- Closes the back of a robot's removable lithium pack and is the face that people handle.
- Datum: the middle of the case's rear face.
- The case has M3 threads at ±77.25 mm across and ±59 mm up and down.
- Foam in front of the 2.45 kg cell block pushes it back against this part.
- Two M4 × 30 button screws at ±75 mm, mid-height, hold the pack in the robot. Their 12 mm washers lie 2 to 3 mm behind the datum; the heads reach 5.2 mm. Each screw must back out 9 mm to free the pack, yet must not get lost.
- The pack sits in a bay 170 mm wide and 144 mm high. From 8 mm in front of the datum its sides flare for the fingers: at the datum it is 178 mm wide.
- Material next to the cells must meet UL 94 V-0.
- Indoor use; 50 a year.

The two screws set the depth. Their heads end 5.2 mm behind the case and need 9 mm of travel, so the lid is 16 mm deep. A 12.6 mm pocket over each screw ends 1.5 mm under the outer face and leaves 9.3 mm. Only a 4.5 mm hole goes through: the hex key passes, but the 7.6 mm head does not.

At 50 a year I print it in V-0 ABS. The lid measures 168 × 141.8 mm. Four pockets from inside leave a 2.4 mm skin and 4 mm ribs, which stiffen it against the cells. A recess of 110 × 30 mm outside, 13.6 mm deep, is the grip. With straight walls the fingers would find nothing to hook behind when they draw the pack back, so its upper wall has an undercut 8 mm high behind a lip 3 mm thick. That gives the fingertips 10.6 mm between lip and floor, and leaves 3 mm of plastic above them. The print's support behind the lip comes out through the recess.

The four M3 holes are 3.8 mm wide to allow for printing scatter, with 4 mm of plastic under each head. This grade may lift at the corners, so it is printed on a brim.

The model, in CadQuery:

```python
"""Battery lid. Keeps the battery's two screws and their washers captive: they have room to come out of the frame, and only the key passes.

Drawn in the robot's place: x to its left, y to its back, z up. The middle of the case's rear face lies at (0, 68, 194.1).
"""

import cadquery as cq

SHOULDER_X = 178
CLEARANCE = {2: 2.4, 2.5: 2.9, 3: 3.4, 4: 4.5, 5: 5.5, 6: 6.6}  # ISO 273 medium
OUTPUT = 5  # the output face
BRIDGE_TOP = 62
CAN_LENGTH = 48
SHOULDER_FORK = (46, 6, 29)  # base from the roll axis, its thickness, radius of the cheeks
BASE_Z = BRIDGE_TOP + CAN_LENGTH + OUTPUT
FRAME_PLATE = 8
FRAME_X = SHOULDER_X - SHOULDER_FORK[0] - OUTPUT - CAN_LENGTH  # outer face of the sides
EDGE_X = FRAME_X - FRAME_PLATE / 2  # screws in the sides' edges
BATTERY = (70.5, 142, -10, 68, 2.5)  # half width, height, front, back, wall
BATTERY_Z = BASE_Z + FRAME_PLATE
BATTERY_EAR = 84
BATTERY_LID = 16
GRIP_LIP = (3, 8)  # over the grip: its thickness, and the height of the undercut behind it
BATTERY_WASHER = (12, 4.3, 1)  # ISO 7093
LID_HOLES = (3.8, 6.6)  # for its screws and their heads: ISO 273 coarse, and 0.2 that a printed hole closes
WALL = 2.4  # printed covers

BATTERY_MID = BATTERY_Z + BATTERY[1] / 2

_, height, _, back, _ = BATTERY
lip, undercut = GRIP_LIP

pockets = (
    cq.Workplane("XZ", origin=(0, back, BATTERY_Z + 50))
    .rarray(66, 44, 2, 2)
    .rect(62, 40)
    .extrude(WALL - BATTERY_LID)
    .edges("|Y")
    .fillet(4)
)
grip = (
    cq.Workplane("XZ", origin=(0, back + BATTERY_LID, BATTERY_Z + 116))
    .rect(110, 30)
    .extrude(lip)
    .edges("|Y")
    .fillet(8)
)
# higher behind the lip, where the fingers hook
hook = (
    cq.Workplane("XZ", origin=(0, back + BATTERY_LID - lip, BATTERY_Z + 116 + undercut / 2))
    .rect(110, 30 + undercut)
    .extrude(BATTERY_LID - WALL - lip)
    .edges("|Y")
    .fillet(8)
)

lid = (
    cq.Workplane("XY")
    .box(2 * BATTERY_EAR, BATTERY_LID, height - 0.2, centered=(True, False, False))
    .translate((0, back, BATTERY_Z + 0.2))
    .faces(">Y")
    .edges()
    .chamfer(2)
    .cut(pockets)
    .cut(grip)
    .cut(hook)
)

# the lid's own screws, from the back
lid = (
    lid.copyWorkplane(cq.Workplane("ZX", origin=(0, back + BATTERY_LID, BATTERY_MID)))
    .rarray(height - 24, BATTERY_EAR + BATTERY[0], 2, 2)
    .cboreHole(LID_HOLES[0], LID_HOLES[1], BATTERY_LID - 4)
)

# the battery's screws and washers, from the front
lid = (
    lid.copyWorkplane(cq.Workplane("XZ", origin=(0, back, BATTERY_MID)))
    .pushPoints([(-EDGE_X, 0), (EDGE_X, 0)])
    .cboreHole(CLEARANCE[4], BATTERY_WASHER[0] + 0.6, BATTERY_LID - 1.5)
)

result = lid
```
